A technician pushes and pulls an SC plug by its outer sleeve, which is yours. x = 0 is where the adapter's hooks catch, plus toward the tip; sizes are with the sleeve pulled back.

- Port: section 8.79 to 8.99 by 7.19 to 7.39 mm; key on top, 1.6 to 1.8 wide.
- Plug body inside: 6.7 x 5.5 mm back to -17.4; nose 5.3 x 5.5, upper corners cut 0.9. Ridges 6.75 across fill x = 0 to 1. Lugs 7.3 across and 2.0 high end squarely at -5.3.
- The sleeve goes on once, from the front, then slides 2 mm. That slide must lift the hooks over the 0.78 mm ridges.
- The body's rear catches, 0.45 deep, must stay shut.
- A pair clip reaches in from -12.65 to -19.35. Its end grooves are 0.5 deep, 4.3 wide above and 3.3 below.

20 N by hand; V-0; 800,000 yearly.

The side walls must bulge over the lugs once, so I mould the sleeve in unfilled PA6 V0, with a core from each end and a slide on each side. Outside it is 8.89 x 7.29 mm with a 1.7 mm key, mid-limit.

Inner ramps stand 6.8 mm apart, so each lug clicks past 0.25 mm. Channels thin the walls to about 0.75 mm there. The notches end at -7.3: pushed 2 mm forward, they drive the lugs. Pulled back, front bars meet the ridges at x = 1.

Beside the windows, 30° ramps rise 1.1 mm, against the 0.78 mm that the hooks must clear. The 6.9 x 5.7 mm room, with its draft, leaves the body's catches at most 0.25 mm a side to open when the sleeve is centred.

Pads 0.5 mm high stand in front of and behind the clip's reach. They are 4.0 mm wide above and 3.0 below, so an inverted sleeve will not fit the lower grooves.

CAD program (FreeCAD, mm):

```python
"""Grip."""

from math import cos, pi, radians, sin, sqrt, tan

import FreeCAD as App
import Part
from FreeCAD import Vector

DRAFT = 0.5
PLAY = 0.1  # a side, between mouldings
TRAVEL = 2.0  # of the grip, which is drawn pulled back
BODY_H = 5.5
CORNER = 0.9
RIDGE_L = 1.0
LUG_H = 2.0
LUG_REAR = -5.3
BODY_W = 6.7
BODY_R = 0.3
SHOULDER = -2.3
GRIP_W, GRIP_H, GRIP_L, GRIP_FRONT = 8.89, 7.29, 24.7, 3.1
GRIP_END = GRIP_FRONT - GRIP_L
GRIP_CORNER, GRIP_EDGE = 1.1, 0.3
KEY_W, KEY_H, KEY_L, KEY_FRONT = 1.7, 0.85, 5.0, -2.0
WINDOW_H, WINDOW_END, NOTCH_H, NOTCH_END = 4.1, -5.3, 3.2, LUG_REAR - TRAVEL
BAR_W = 6.7  # across the front bars, which draw the plug out and lie under the hooks' arms
RAMP_H, RAMP_ANGLE, RAMP_END = 5.5, 30, SHOULDER + 2 * PLAY  # to suit the adapter's hooks
ROOM_W, ROOM_H, MOUTH_W = BODY_W + 2 * PLAY, BODY_H + 2 * PLAY, 5.45  # the walls keep the body's catches shut
CHANNEL_W, CHANNEL_H, CLICK_W, CLICK_LAND, CLICK_L = 7.35, 4.0, 6.8, 0.3, 1.6
PAD_H, PAD_FRONT, WAIST_FRONT, WAIST_REAR = 0.5, -10.6, -12.5, -19.5
PAD_W = {1: 4.0, -1: 3.0}  # above and below, so that the clip shuts flush only on plugs that lie key up


def block(rear, front, width, height):
    """A box from rear to front, centred on the plug's axis."""
    return Part.makeBox(front - rear, width, height, Vector(rear, -width / 2, -height / 2))


def prism(outline, height):
    """An outline in x and y, extruded to half the height each way."""
    points = [Vector(x, y, -height / 2) for x, y in outline]
    return Part.Face(Part.makePolygon(points + points[:1])).extrude(Vector(0, 0, height))


def mirrored(shape):
    """The same shape on the other side of the plug."""
    return shape.mirror(Vector(0, 0, 0), Vector(0, 1, 0))


def keyed(x, width, height, spread=0.0):
    """The body's section, spread by the draft: the two upper corners are cut, so the grip fits one way up."""
    corner = CORNER + (2 - sqrt(2)) * spread
    y, z = width / 2 + spread, height / 2 + spread
    outline = [(-y, -z), (y, -z), (y, z - corner), (y - corner, z), (corner - y, z), (-y, z - corner)]
    points = [Vector(x, *point) for point in outline]
    return Part.makePolygon(points + points[:1])


def rounded(x, width, height, radius, spread=0.0):
    """A rounded rectangle, spread by the draft."""
    y, z = width / 2 - radius, height / 2 - radius
    corners = []
    for i, (side, level) in enumerate(((1, 1), (-1, 1), (-1, -1), (1, -1))):
        centre = Vector(x, side * y, level * z)
        angles = [(i + part) * pi / 2 for part in (0, 0.5, 1)]
        corners.append([centre + Vector(0, cos(a), sin(a)) * (radius + spread) for a in angles])
    edges = []
    for corner, following in zip(corners, corners[1:] + corners[:1]):
        edges.append(Part.Arc(*corner).toShape())
        edges.append(Part.LineSegment(corner[2], following[0]).toShape())
    return Part.Wire(edges)


def grip_front_room():
    length = GRIP_FRONT - RAMP_END
    mouth = keyed(GRIP_FRONT, MOUTH_W, ROOM_H, length * tan(radians(DRAFT)))
    return Part.makeLoft([keyed(RAMP_END, MOUTH_W, ROOM_H), mouth], True)


def grip_rear_room():
    """The body's room. A channel thins each side wall, which bulges as a lug clicks past the ramp behind its notch."""
    parts = []
    for x, width, height, radius in ((RAMP_END, ROOM_W, ROOM_H, BODY_R), (WINDOW_END, CHANNEL_W, CHANNEL_H, 0.15)):
        length = x - GRIP_END
        front = rounded(x, width, height, radius)
        rear = rounded(GRIP_END, width, height, radius, length * tan(radians(DRAFT)))
        parts.append(Part.makeLoft([rear, front], True))
    room = parts[0].fuse(parts[1])
    tip, foot = CLICK_W / 2, CHANNEL_W / 2 + PLAY
    click = prism(
        [(RAMP_END, tip), (RAMP_END, foot), (NOTCH_END - CLICK_L, foot), (NOTCH_END - CLICK_LAND, tip)],
        LUG_H,
    )
    return room.cut(click).cut(mirrored(click))


grip = block(GRIP_END, GRIP_FRONT, GRIP_W, GRIP_H)
corners = [e for e in grip.Edges if e.BoundBox.ZLength > 1 and e.CenterOfMass.x > GRIP_FRONT - 0.01]
grip = grip.makeChamfer(GRIP_CORNER, corners)
rims = [e for e in grip.Edges if e.BoundBox.ZLength < 0.01 and e.CenterOfMass.x > GRIP_END + 0.01]
grip = grip.makeChamfer(GRIP_EDGE, rims)

key = Part.makeBox(KEY_L, KEY_W, KEY_H, Vector(KEY_FRONT - KEY_L, -KEY_W / 2, GRIP_H / 2))
corners = [e for e in key.Edges if e.BoundBox.ZLength > 0.1 and e.CenterOfMass.x > KEY_FRONT - 0.01]
grip = grip.fuse(key.makeFillet(0.8, corners))

for side, width in PAD_W.items():  # the clip's catches lie in the waist between these pads
    for front, rear in ((PAD_FRONT, WAIST_FRONT), (WAIST_REAR, GRIP_END)):
        bottom = GRIP_H / 2 if side > 0 else -GRIP_H / 2 - PAD_H
        pad = Part.makeBox(front - rear, width, PAD_H, Vector(rear, -width / 2, bottom))
        grip = grip.fuse(pad)

# side channels, whose ramps lift the adapter's hooks as the grip is pulled
foot, crest = BAR_W / 2, GRIP_W / 2
run = (crest - foot) / tan(radians(RAMP_ANGLE))
for outline in (
    [(GRIP_FRONT, foot), (GRIP_FRONT, crest), (GRIP_FRONT - run, crest)],
    [(RAMP_END, foot), (RAMP_END + run, crest), (WINDOW_END, crest), (WINDOW_END, foot)],
):
    channel = prism(outline, RAMP_H)
    grip = grip.cut(channel).cut(mirrored(channel))

# ways for the hooks' arms, over the front bars
way = Part.makeBox(GRIP_FRONT - RIDGE_L, GRIP_W, WINDOW_H, Vector(RIDGE_L, BAR_W / 2, -WINDOW_H / 2))
grip = grip.cut(way).cut(mirrored(way))

# windows for the hooks, and notches for the body's lugs
windows = block(WINDOW_END, RIDGE_L, GRIP_W, WINDOW_H)
notches = block(NOTCH_END, RIDGE_L, GRIP_W, NOTCH_H)
corners = [e for e in notches.Edges if e.BoundBox.YLength > 1 and e.CenterOfMass.x < NOTCH_END + 0.01]
notches = notches.makeFillet((NOTCH_H - LUG_H) / 2, corners)
grip = grip.cut(windows.fuse(notches))

result = grip.cut(grip_front_room()).cut(grip_rear_room()).removeSplitter()
Part.show(result)
```
